We need a hand grip that locks the leg and tilt joints of an embroidery stand. It tightens on an M6 screw against a steel washer, 18 mm across, and the washer's outer face is the datum. The screw's end stands 7.4 mm past that face at the tilt joints and 8.4 at the leg joints. At least 6 mm of thread must engage, and the screw may not come out where it could catch cloth or fingers.

At the leg joints the screw's axis is only 22 mm above the table, and the grip must turn freely there. Users may have weak hands: allow 1.5 N m, applied with the fingers of one hand.

Indoor use. Each stand takes four, which makes 12,000 a year.

The table decides the outline. A 34 mm square with sharp corners would sweep a radius of 24 and strike it; with 7 mm corners it sweeps 21.1 and clears by 0.9. The flats are straight for 20, so fingers that push at their ends apply 1.5 N m with a couple of about 75 N; the skin's friction on the wood lessens it.

The body is beech, 14 thick, routed from strip on both faces and drum sanded, with 1.5 chamfers.

Wood will not hold an M6 thread that is turned daily, so a steel tee nut with a ribbed barrel is pressed into a seat 8 across and 12 deep. The ribs carry the torque, with 13 of wood between the seat and each flat. The nut's flange stands 1 proud and turns on the washer, steel on steel.

The longest screw reaches 7.4 into the wood, well inside the seat. Beyond the seat the bore narrows to 5, which an M6 screw cannot pass.

The model, in FreeCAD:

```python
"""Stand knob. The face with the tee nut lies on z = 0, 1 mm outside the washer's outer face, and the body runs outward to -z."""

import FreeCAD as App
import Part
from FreeCAD import Vector

STAND_KNOB_W = 34
KNOB_T = 14
KNOB_R = 7
KNOB_HOLE_D = 5
SEAT_D, SEAT_DEPTH = 8, 12  # grips the ribbed barrel of an M6 tee nut, and clears the longest screw
CHAMFER = 1.5  # round both faces
width = STAND_KNOB_W

knob = Part.makeBox(width, width, KNOB_T, Vector(-width / 2, -width / 2, -KNOB_T))
knob = knob.makeFillet(KNOB_R, [e for e in knob.Edges if e.BoundBox.ZLength > KNOB_T / 2])
knob = knob.makeChamfer(CHAMFER, [e for e in knob.Edges if e.BoundBox.ZLength < KNOB_T / 2])

hole = Part.makeCylinder(KNOB_HOLE_D / 2, KNOB_T, Vector(0, 0, -KNOB_T))
seat = Part.makeCylinder(SEAT_D / 2, SEAT_DEPTH, Vector(0, 0, -SEAT_DEPTH))
knob = knob.cut(hole).cut(seat)

result = knob
Part.show(result)
```
